A small toothed belt must not creep off the open end of its pulley in a wet washing head. The pulley is 27.9 mm over its teeth and the belt on it reaches 30.3 mm; its shaft ends level with the pulley's face and has an M3 thread for a dome-head screw, 1.65 mm high. A fixed cover lies 3.5 mm beyond that face, and the shaft can move 0.4 mm towards it. The belt has to come off for service, and 200 machines a year need one each.

Since the belt must slide on and off, the missing flange has to be removable: a flat disc on the shaft's end, held by the one screw. At 32 mm it stands 0.85 mm beyond the belt's back all round, so the belt's whole edge meets it.

Thickness is what the room limits. One millimetre of disc, 1.65 of screw head and 0.4 of shaft movement make 3.05 mm of the 3.5, which leaves 0.45 mm to the cover. A 2 mm disc would touch it.

The disc only guides the belt's edge, so 5052-H32 sheet is strong enough, and it resists the wet. It is laser-cut with a 3.4 mm hole and needs no further work.

The part in OpenSCAD (millimetres):

```openscad
// Belt keeper.

$fn = 96;

CLEAR_3 = 3.4;
BRUSH_FLANGE_D = 32;
KEEPER_T = 1;

eps = 0.01;

bore = CLEAR_3;
outside = BRUSH_FLANGE_D;
thickness = KEEPER_T;

difference() {
    cylinder(d = outside, h = thickness);
    translate([0, 0, -eps])
        cylinder(d = bore, h = thickness + 2 * eps);
}
```
